Please design the shaft that carries one propeller drive of a toy quadcopter. All heights are along its axis, from the ground.

It turns in two oil-filled bronze bushes, 1.5 mm in the bore and 3 mm outside. The lower one's underside is at z = 18.25, the upper one's top at z = 25.65. The shaft enters from below.

A plastic gear with a long sleeve is then pressed on from above. Its bore is 1.50 mm up to about z = 31, then 1.19 mm up to a floor at z = 37. The gear's foot must end up at z = 25.85, and the whole rotor needs 0.2 mm of float at each end.

The propeller pulls upward with 0.34 N at full throttle, and this lift must go into the lower bush. Speed is 7,500 rpm. The propeller sits on the gear's sleeve, so the drive torque doesn't pass through the shaft. We need 400,000 a year.

Three duties meet here: a smooth journal, a thrust face and a grip in plastic. Cold heading forms head and reduced end from one wire without chips, which suits 400,000 a year. Stainless steel 420 can be hardened after heading, and the journal is then ground.

The journal is 1.46 mm, 0.04 mm under the bushes' bore. The head is 2.6 mm across and 0.8 mm high, with its face at z = 18.05 for the float. It bears on π/4 x (2.6² - 1.5²) = 3.5 mm² of the bush, so full lift gives 0.34 / 3.5 = 0.10 MPa.

From z = 31 the end is 1.2 mm, knurled to 1.4 mm over the crests. The knurl bites into the sleeve yet passes the bushes. The drive torque stays in the gear, so this grip mainly has to hold the lift.

The tip stands at z = 37 and bottoms on the sleeve's floor, so pressing the gear home sets the float without a gauge.

The part in build123d (millimetres):

```python
"""Rotor shaft. Hardened and ground. Its head carries the lift into the lower bush; its knurled end passes the bushes, and its tip stops the gear as that is pressed on."""

from build123d import *

TOWER_FOOT = 18.5
BUSH_PROUD = 0.25
SHAFT_D, SHAFT_HEAD_D, SHAFT_HEAD_HIGH, SHAFT_STEP, SHAFT_TOP, KNURL_D = 1.46, 2.6, 0.8, 31, 37, 1.2   # 1.4 over the knurl's crests, which pass the bushes by 0.1
END_FLOAT = 0.2
LEAD_IN = 0.3                      # height of the taper from the journal to the knurled end, and of the tip's chamfer
SHAFT_SEAT = TOWER_FOOT - BUSH_PROUD - END_FLOAT
SHAFT_PROFILE = ((0, SHAFT_SEAT - SHAFT_HEAD_HIGH), (SHAFT_HEAD_D / 2 - 0.2, SHAFT_SEAT - SHAFT_HEAD_HIGH), (SHAFT_HEAD_D / 2, SHAFT_SEAT - SHAFT_HEAD_HIGH + 0.2),
                 (SHAFT_HEAD_D / 2, SHAFT_SEAT), (SHAFT_D / 2, SHAFT_SEAT), (SHAFT_D / 2, SHAFT_STEP - LEAD_IN), (KNURL_D / 2, SHAFT_STEP),
                 (KNURL_D / 2, SHAFT_TOP - LEAD_IN), (KNURL_D / 2 - 0.15, SHAFT_TOP), (0, SHAFT_TOP))

with BuildPart() as shaft:
    with BuildSketch(Plane.XZ):
        Polygon(*SHAFT_PROFILE, align=None)
    revolve(axis=Axis.Z)

result = shaft.part
```
